When a robot's deck rises, a gap opens between it and the body's cover. This part screens one long side, moves with the deck and comes off with it.

Datum: the deck's underside and middle; x across, y along.
- Deck: M8 threads at x 250, y ±200 and ±550, right through 10 mm of aluminium. No screw may show on top.
- Cover: with the deck lowered, its rim lies 20 to 21.5 mm below the datum, with its inner edge at x 295. It must not be touched.
- The deck rises 62 mm at most, and the screen must still reach behind the rim.
- Cable ducts below, from x 257 to 303, have their tops 110 mm under the lowered deck.
- The end screens begin at x 289, y ±551.
- Every gram is lifted with the load.
- 200 a year.

Depth comes first. At 62 mm of lift the lower edge must still hang below the rim, yet lowered it must clear the ducts. At 95 mm deep it overlaps the rim by 11 mm at the top of travel and stays 15 mm above the ducts at the bottom.

The part is an angle of 2 mm aluminium, laser cut and bent once. Its outer face stands at x 290, 5 mm inside the rim. The top flange reaches in to x 238 and takes four M8 screws from below; with 2 mm of sheet, a 10 mm screw ends 8 mm into the deck and never shows.

The wall stops at y ±548, 3 mm short of the end screens, while two ears carry the flange on around the outer screws. 5052 bends cleanly at a 2 mm inner radius, and the whole apron weighs under 1 kg. It is powder coated dark.

The part in FreeCAD (millimetres):

```python
"""Side apron."""

import FreeCAD as App
import Part
from FreeCAD import Vector
import math

APRON_SCREW_X, APRON_SCREW_YS = 250, (-550, -200, 200, 550)
APRON_H, APRON_GAP, APRON_T, APRON_EAR = 95, 5, 2, 12  # aprons hang from the deck inside the cover's rim, and still reach behind it when the deck is up
TIER_W = 620
TIER_RIM = 15
CLEAR = {3: 3.4, 4: 4.5, 5: 5.5, 6: 6.6, 8: 9, 10: 11, 12: 13.5}  # clearance holes, ISO 273


def bent(t, r, x_start, x_end, h, y):
    """The section at y of a sheet t thick, bent down with inner radius r."""
    cx, cz = x_end - t - r, -t - r

    def arc_point(radius, angle):
        a = math.radians(angle)
        return Vector(cx + radius * math.cos(a), y, cz + radius * math.sin(a))

    a, b = Vector(x_start, y, 0), Vector(cx, y, 0)
    c, d = Vector(x_end, y, cz), Vector(x_end, y, -h)
    e, f = Vector(x_end - t, y, -h), Vector(x_end - t, y, cz)
    g, k = Vector(cx, y, -t), Vector(x_start, y, -t)
    edges = [
        Part.LineSegment(a, b).toShape(),
        Part.Arc(b, arc_point(r + t, 45), c).toShape(),
        Part.LineSegment(c, d).toShape(),
        Part.LineSegment(d, e).toShape(),
        Part.LineSegment(e, f).toShape(),
        Part.Arc(f, arc_point(r, 45), g).toShape(),
        Part.LineSegment(g, k).toShape(),
        Part.LineSegment(k, a).toShape(),
    ]
    return Part.Face(Part.Wire(edges))


APRON_X = TIER_W / 2 - TIER_RIM - APRON_GAP
APRON_SCREWS = [(APRON_SCREW_X, y) for y in APRON_SCREW_YS]


def make_side_apron():
    """Hangs from the deck's underside at z = 0, and comes off with it."""
    t, end = APRON_T, APRON_SCREW_YS[-1]
    section = bent(t, t, APRON_SCREW_X - APRON_EAR, APRON_X, APRON_H, -(end - t))
    apron = section.extrude(Vector(0, 2 * (end - t), 0))

    ears = []
    for x, y in (APRON_SCREWS[0], APRON_SCREWS[-1]):
        ear = Part.makeBox(2 * APRON_EAR, 2 * APRON_EAR, t, Vector(x - APRON_EAR, y - APRON_EAR, -t))
        corners = [e for e in ear.Edges if e.BoundBox.ZLength > t / 2]
        ears.append(ear.makeFillet(4, corners))
    apron = apron.multiFuse(ears).removeSplitter()

    holes = [Part.makeCylinder(CLEAR[8] / 2, t + 2, Vector(x, y, -t - 1)) for x, y in APRON_SCREWS]
    return apron.cut(holes)


result = make_side_apron()
Part.show(result)
```
